Two telescopic covers hide the balancing springs of a lifting arm. In each, a chromed steel tube 32 mm in diameter slides inside a larger steel tube, by about 35 mm at every lift. This part guides the inner tube at the outer one's mouth, where a seat 41.6 mm in diameter and 20 mm deep is bored, leaving a 1.2 mm wall. A second guide runs about 240 mm further in. The springs pull on pins and not on the tubes, so the side load is only the tubes' own weight, under 20 N. Lint is everywhere and nobody will oil it often. The yearly need is 300.

With so little load, the choice turns on quiet sliding without care. Phosphor bronze runs well on chrome with hardly any oil, and it can be turned and bored from tube stock.

The outside is 41.68 mm, 0.08 over the seat, so it holds by its press fit. The seat's wall is only 1.2 mm and can stretch a little to take it. The length is the seat's full 20 mm, so the end finishes flush with the mouth.

The bore is 32.3 mm. That 0.3 mm of play leaves room for the bush to close slightly when pressed in, and for the tubes not being quite straight. The second guide, far inside, keeps the tubes in line, so a closer fit here would gain nothing. Chamfers of 0.5 mm at both ends lead the bush into its seat and the tube into the bush.

CAD program (CadQuery, mm):

```python
"""Sleeve bush."""

import cadquery as cq

LEAD = 0.5
TUBE_D = 32
BUSH_SEAT = (41.6, 20)

# A turned body with lead-in chamfers at both ends
bush = (
    cq.Workplane("XY")
    .circle((BUSH_SEAT[0] + 0.08) / 2)
    .circle((TUBE_D + 0.3) / 2)
    .extrude(BUSH_SEAT[1])
    .faces("<Z or >Z")
    .edges()
    .chamfer(LEAD)
)

result = bush
```
